- Lifts the hook that holds a microwave oven's door, and presses a door switch while the hook is down.
- Datum: its pivot axis; "forward" is toward the door, "right" is from the hook's middle plane.
- Pivot: a fixed 6.5 mm post, slightly tapered, with 16.5 mm between its collar (1.95 left) and a washer.
- Hook: 3.5 thick; its lower edge rests 53 forward and 13.8 up. It must rise 4 to free the door and may rise 8.
- Opening prong: 3.2 wide, 18.5 to 21.7 right; it pushes up 52.5 forward, from 6.8 below the pivot.
- Switch plunger: in the hook's plane, 28 forward, pointing up. It must be held with its tip 6 below the pivot while the hook is down, and released by at least 1.8 when the hook has risen 4.
- Load: 32 N from the prong if the hook jams.
- Dry, warm air; 200,000 a year.

The push comes about 20 mm to the side of the hook, so the lever has to resist twisting more than bending. PA6-GF30 is stiff enough, and injection moulding makes arm, hub and pin in one piece.

The arm is 3.5 thick, like the hook, and 6 high. Its underside holds the switch, and a finger at its end rises to the hook. When the hook rises 4 mm, the plunger gains 4 × 28 / 53 = 2.1 mm, more than the 1.8 needed.

The hub is 16 mm long, so the sideways load can cock it only slightly on the post. A web 2.5 mm thick joins hub and side pin along the arm and keeps it from twisting.

The side pin is 7.2 mm across and reaches 23 mm to the right, past the prong. It is cored to 3.6 mm to keep its wall even. Beyond the web the prong acts on a 6 mm lever: 32 × 6 / 34 = 6 MPa.

The model, in OpenSCAD:

```openscad
/*
Latch lever, drawn on its side: the pivot is the z axis, and z = 0 is the hook's middle plane. Forward is -x, up is +y, right is +z.
The constants give places in the oven, where the pivot is at LEVER_AT.
*/

$fn = 96;

WALL = 2.5;
DRAFT = 0.6;
KEY_X = 185;
KEY_T = 3.5;
HOOKS = [90, 230];
BARB = 4.2;
BARB_Y = 23;
LEVER_AT = [76, 72];
LEVER_LOW = 66;
LEVER_PIN = [23.5, 69.6];
POST_D = 6.5;
HUB_L = 16;
ROCKER_X = [203.2, 254.7];

eps = 0.01;

pad = BARB_Y - 0.4;
top = KEY_T / 2;
side_pin = LEVER_PIN - LEVER_AT;
side_pin_end = ROCKER_X[0] + 5 - KEY_X;

// A drafted round from its root to its tip along z; extra lengthens it behind the root.
module pin(d, root, tip, at = [0, 0], extra = 0) {
    length = abs(tip - root);
    slope = tan(DRAFT);
    translate([at[0], at[1], root])
        mirror([0, 0, tip < root ? 1 : 0])
            translate([0, 0, -extra])
                cylinder(h = length + extra, r1 = d / 2 + extra * slope, r2 = d / 2 - length * slope);
}

module plate() {
    translate([-LEVER_AT[0], -LEVER_AT[1], 0])
        linear_extrude(height = 2 * top, center = true)
            polygon([
                [pad, LEVER_PIN[1]], [pad + 4, LEVER_LOW], [LEVER_AT[0], LEVER_LOW], [LEVER_AT[0], LEVER_LOW + 6],
                [pad + 9, LEVER_LOW + 6], [pad + 5, HOOKS[0] - BARB], [pad, HOOKS[0] - BARB]
            ]);
    translate([side_pin[0], side_pin[1], 0])
        cylinder(h = 2 * top, r = 3.6, center = true);
    cylinder(h = 2 * top, r = LEVER_AT[1] - LEVER_LOW, center = true);
}

// the web keeps the arm from twisting
module web() {
    size = [abs(side_pin[0]), WALL];
    height = HUB_L - 2 * top;
    inset = 2 * height * tan(DRAFT);
    translate([side_pin[0] / 2, side_pin[1], top])
        linear_extrude(height = height, scale = [1 - inset / size[0], 1 - inset / size[1]])
            square(size, center = true);
}

module lever() {
    difference() {
        union() {
            plate();
            pin(11, top, HUB_L - top);
            web();
            pin(7.2, top, side_pin_end, side_pin);
        }
        pin(POST_D + 0.2, -top, HUB_L, extra = eps);
        pin(3.6, side_pin_end, top, side_pin, extra = eps);
    }
}

lever();
```
